Please design the anchor for the rear eye of a balancing cylinder in a robot's column.

Datum: the middle of the machined shelf that it stands on, x forward along the cylinder. The shelf has six M20 threads, 35 deep, at x = -42, 0 and 42 and y = ±78. A hardened pin of 40 mm stands 20 mm out of it at the datum. The seat is 144 mm long in x and 214 mm wide.

The cylinder's eye is 60 mm wide and 50 mm in radius. It swings on a 50.06 mm pin along y, 88 mm above the shelf. The pin's head and keeper washer bear on outer faces 110 mm apart.

The cylinder pulls forward and up, at 12 to 33° above level, with up to 335 kN when its relief valve opens. The place is dry and indoors. One per robot, 150 robots a year.

The pull is large and close to the shelf, so I want a low solid block with no welds. It is milled from a sawn block of S355.

The foot is 130 × 200 × 32 mm. Two ears of 24 mm stand 62 mm apart, which leaves the eye 1 mm each side. Each ear carries 167 kN, and 167,500 / (24 × 50) = 140 MPa on its bore. The bores are 50.00 mm, so the pin sits tight. There is 31 mm of steel ahead of them and 21 mm above.

At 33° the pull has 281 kN along the shelf and 182 kN upward. Six M20 of class 12.9, tightened to 630 N m for about 157 kN each, keep 760 kN of clamping, which holds only 114 kN by friction at 0.15. The shelf's pin must take the rest, so the foot has a close 40.05 mm bore for it, 20.5 mm deep. The screws lie outside the ears, where a key reaches them.

The part in FreeCAD (millimetres):

```python
"""Pivot block."""

import FreeCAD as App
import Part
from FreeCAD import Vector

PLAY = 0.05
LEAD = 0.8
CLEAR = {3: 3.4, 5: 5.5, 8: 9, 10: 11, 12: 13.5, 16: 17.5, 20: 22}  # ISO 273 medium
PIVOT_Z = 810
SHELF = 722
PIN_D = 50
EYE_W = 60
BLOCK_L, BLOCK_W, BLOCK_FOOT, BLOCK_EARS = 130, 200, 32, 110  # the foot's length, width and height, and the width over the ears
SHEAR_PIN = (40, 45)
SHEAR_SUNK = 25
BLOCK_BOLTS = [(x, y) for y in (78, -78) for x in (-42, 0, 42)]


def bored(mouth, inward, d, depth):
    r = d / 2
    bore = Part.makeCylinder(r, depth, mouth, inward)
    return bore.fuse(Part.makeCone(r + LEAD, r, LEAD, mouth, inward))


BLOCK_EYE, BLOCK_EAR = PIVOT_Z - SHELF, 56
BLOCK_TOP = BLOCK_EYE + 46


def ear(y0, y1):
    block = Part.makeBox(2 * BLOCK_EAR, y1 - y0, BLOCK_TOP, Vector(-BLOCK_EAR, y0, 0))
    corners = [
        e for e in block.Edges
        if abs(e.CenterOfMass.z - BLOCK_TOP) < 0.01 and abs(abs(e.CenterOfMass.x) - BLOCK_EAR) < 0.01
    ]
    return block.makeFillet(45, corners)


BLOCK_CUTS = [
    Part.makeCylinder(CLEAR[20] / 2, BLOCK_FOOT, Vector(x, y, 0)) for x, y in BLOCK_BOLTS
] + [
    bored(Vector(0, 0, 0), Vector(0, 0, 1), SHEAR_PIN[0] + PLAY, SHEAR_PIN[1] - SHEAR_SUNK + 0.5),
    bored(Vector(0, BLOCK_EARS / 2, BLOCK_EYE), Vector(0, -1, 0), PIN_D, BLOCK_EARS),
]

foot = Part.makeBox(BLOCK_L, BLOCK_W, BLOCK_FOOT, Vector(-BLOCK_L / 2, -BLOCK_W / 2, 0))
ears = [ear(y, y + (BLOCK_EARS - EYE_W) / 2 - 1) for y in (-BLOCK_EARS / 2, EYE_W / 2 + 1)]
part = foot.multiFuse(ears).removeSplitter()
for tool in BLOCK_CUTS:
    part = part.cut(tool)

result = part.removeSplitter()
Part.show(result)
```
